- Turns with a hand knob and pushes a non-rotating brass jaw toward the work in a lathe steady rest.
- Datum: the flat floor inside the knob, which takes the thrust.
- Knob: 8.00 mm hub bore running 12.5 back from the floor; cavity in front at least 20 across. A 3 mm dowel, tight in the hub, crosses the bore 7.5 behind the floor. It should transmit turning, not thrust.
- Jaw: internal 3/8-12 left-hand, 44 long, in a hole 50 deep. Its mouth lies 31.1 in front of the floor for the smallest work and 11.6 for the largest.
- Thrust 500 N toward the knob.
- Greased once, at assembly.
- 3,000 a year.

The thrust goes through a collar, not the dowel. It is 14 mm across and 3 mm thick, and bears on the knob with 4.8 MPa. The dowel's hole in the shank is 3.2 mm, so the 3 mm dowel only turns the screw and draws it back, and the two parts can be drilled separately.

The threaded end is 40 mm long in front of the collar. With the jaw farthest away, 12 mm is inside it, about 11 mm of that with full thread. With the jaw nearest, 31 mm is inside, short of the hole's floor.

A relief of 6.8 mm diameter lets the left-hand thread run out before the collar. It is the thinnest section that carries the thrust: 500 N / 36.3 mm² = 14 MPa, so free-cutting steel is ample.

The shank is 7.98 mm, a close slip fit in the hub, and ends flush with it. Thread and collar are turned first, the shank in a second chucking.

CAD program (build123d, mm):

```python
"""Feed screw. The collar's face toward the jaw lies at Z = 0."""

from build123d import *

BOSS_FACE = 75
FEED_THREAD = 9.525
SLIP = 0.02
BREAK = 0.5  # chamfer of turned edges
KNOB_GAP = 6.5
KNOB_L = 37
HUB_L = 8.5
KNOB_PIN_Z = 40.5
CAVITY_L = 33
SHANK_D, COLLAR_D, COLLAR_L = 8, 14, 3
SHANK_HOLE_D = 3.2  # clears the knob's pin, so that the holes need not match and the collar takes the thrust
FEED_L, FEED_RELIEF_D, FEED_RELIEF_W = 40, 6.8, 4
KNOB_START = BOSS_FACE + KNOB_GAP
COLLAR_FACE = KNOB_START + CAVITY_L - COLLAR_L
SHANK_L = KNOB_L + HUB_L - CAVITY_L


def turned(*outline):
    """A piece turned about Z from its half section, given as (diameter, z)."""
    with BuildPart(mode=Mode.PRIVATE) as piece:
        with BuildSketch(Plane.XZ):
            Polygon(*[(d / 2, z) for d, z in outline], align=None)
        revolve(axis=Axis.Z)
    return piece.part


shank, end, lead = SHANK_D - SLIP, COLLAR_L + SHANK_L, (FEED_THREAD - FEED_RELIEF_D) / 2
with BuildPart() as screw:
    add(turned((0, -FEED_L), (FEED_RELIEF_D, -FEED_L), (FEED_THREAD, lead - FEED_L), (FEED_THREAD, -FEED_RELIEF_W), (FEED_RELIEF_D, -FEED_RELIEF_W),
               (FEED_RELIEF_D, 0), (COLLAR_D, 0), (COLLAR_D, COLLAR_L), (shank, COLLAR_L), (shank, end - BREAK), (shank - 2 * BREAK, end), (0, end)))
    with Locations((0, 0, KNOB_START + KNOB_PIN_Z - COLLAR_FACE)):
        Cylinder(SHANK_HOLE_D / 2, COLLAR_D, rotation=(0, 90, 0), mode=Mode.SUBTRACT)

result = screw.part
```
